One end of a transformer's oil expansion vessel stays shut for life and carries the filling valve. Design this closure.

- Datum: the vessel's level axis and the end of its barrel.
- The barrel is steel, 610 mm outside and 600 mm inside.
- The valve is of the weld-on kind, 125 mm square with a bore of 53 mm, and weighs about 5 kg with its blank. Its axis lies 215 mm above the datum, so that the vacuum pump draws from above the oil.
- Full vacuum is drawn through this valve while the vessel is filled.
- The joint to the barrel must be oil-tight and is never opened.
- Weather outside, mineral oil inside. Hands touch the rim during filling.
- 40 a year.

Vacuum is the load that counts: 0.1 MPa on a disc of 300 mm radius. A dished end would be thinner, but it needs a forming tool and gives the square valve nothing flat to stand on. A flat disc cut from S235 plate serves better at forty a year.

At 8 mm thick and held at its rim it sees 0.75 × 0.1 × (300 / 8)² = 105 MPa, and bows in by a little over 1 mm. Were the rim free to turn, the stress would be about 175 MPa, still under yield.

The disc is 620 mm across. It stands 5 mm proud of the barrel all round, which makes a ledge for a fillet weld. The only hole is 53 mm, to match the valve. The valve's upper corners reach 285 mm from the axis, so the whole body lies on the plate. The outer edges are broken by 0.5 mm for the hands.

The part in build123d (millimetres):

```python
"""Conservator end."""

from build123d import *

EDGE_BREAK = 0.5
CONS_D = 610
CONS_END_T = 8
FILL_UP = 215
DN50_BORE = 53


def pierce(holes):
    """Round holes (x, y, diameter) in the sketch at hand."""
    for diameter in {h[2] for h in holes}:
        with Locations(*[h[:2] for h in holes if h[2] == diameter]):
            Circle(diameter / 2, mode=Mode.SUBTRACT)


def ring(outside, inside, height, holes=()):
    """A disc, ring, rod or tube, from z = 0 up."""
    with BuildPart() as part:
        with BuildSketch():
            Circle(outside / 2)
            pierce([(0, 0, inside), *holes] if inside else holes)
        extrude(amount=height)
    return part.part


blank = ring(CONS_D + 10, 0, CONS_END_T, [(0, FILL_UP, DN50_BORE)])
plane = Plane.XY

with BuildPart() as part:
    add(blank)
    widest = part.faces().filter_by(plane).group_by(lambda face: round(face.outer_wire().length))[-1]
    chamfer([edge for face in widest for edge in face.outer_wire().edges()], EDGE_BREAK)

result = part.part
```
